A hand brake's pawl rocks between two 4 mm steel plates that stand 4.4 mm apart. We need the pin that carries it.

Datum: the inner face of the front plate.
- Front plate: 5 mm hole.
- Pawl: 4 mm thick, hardened, 7.1 mm hole, in the middle of the gap.
- Rear plate: 7.1 mm hole.

The pawl pushes on the pin with 850 N when the brake is set, and turns only when unloaded. A light spring has to drop it into the teeth, so nothing may pinch it. The pin must never work loose on a vehicle, and nobody will service it. Both plates are already welded and plated when it goes in; outside them there is room for tools 12 mm across. Rain reaches it. Make 50,000 a year.

To stay put for life without pinching the pawl, the pin is a shoulder rivet. The 6.9 mm shoulder is 8.4 mm long, the rear plate plus the gap, and stops against the front plate. Riveting therefore clamps only that plate, and the pawl keeps 0.1 mm of radial play.

It is cold headed from 23MnB4 wire and left soft, because the 4.9 mm end has to be formed into a 7 × 1.5 mm head. A 10 × 2 mm head behind the rear plate rests on the anvil. The pin is zinc plated before it goes in, because rust in the 0.1 mm of play could bind the pawl.

The forming must not swell the shoulder. An orbiting peen held to 8 kN puts 214 MPa on it; a straight press would need several times that force. First samples must confirm it.

Soft steel is enough: the 4.9 mm end alone would see 850 N × 2.2 mm / 11.6 mm³ = 162 MPa before the rear plate backs the shoulder, and the pawl bears with 31 MPa.

The model, in CadQuery:

```python
"""Pawl pin. From the shoulder's face. Before it is set, the shank is longer by the metal of the small head."""

import cadquery as cq

PLATE = 4  # each of the two plates, and the pawl
SIDE_PLAY = 0.2  # on each side of the pawl
PIN_SHANK = 4.9
PIN_SHOULDER = 6.9
PIN_HEAD = (10, 2)
PIN_HEAD_R = 0.5
PIN_SET_HEAD = (7, 1.5)
GAP = PLATE + 2 * SIDE_PLAY  # between the two plates
SHOULDER_LENGTH = PLATE + GAP
PIN_BLANK_LENGTH = round(PLATE + PIN_SET_HEAD[1] * (PIN_SET_HEAD[0] / PIN_SHANK) ** 2, 1)
as_set = True

pin = (
    cq.Workplane("XY", origin=(0, 0, -SHOULDER_LENGTH - PIN_HEAD[1]))
    .circle(PIN_HEAD[0] / 2)
    .extrude(PIN_HEAD[1])
    .faces("<Z")
    .edges()
    .fillet(PIN_HEAD_R)
    .faces(">Z")
    .workplane()
    .circle(PIN_SHOULDER / 2)
    .extrude(SHOULDER_LENGTH)
)
if as_set:
    pin = (
        pin.faces(">Z")
        .workplane()
        .circle(PIN_SHANK / 2)
        .extrude(PLATE)
        .faces(">Z")
        .workplane()
        .circle(PIN_SET_HEAD[0] / 2)
        .extrude(PIN_SET_HEAD[1])
        .faces(">Z")
        .edges()
        .fillet(PIN_HEAD_R)
    )
else:
    pin = pin.faces(">Z").workplane().circle(PIN_SHANK / 2).extrude(PIN_BLANK_LENGTH)

result = pin
```
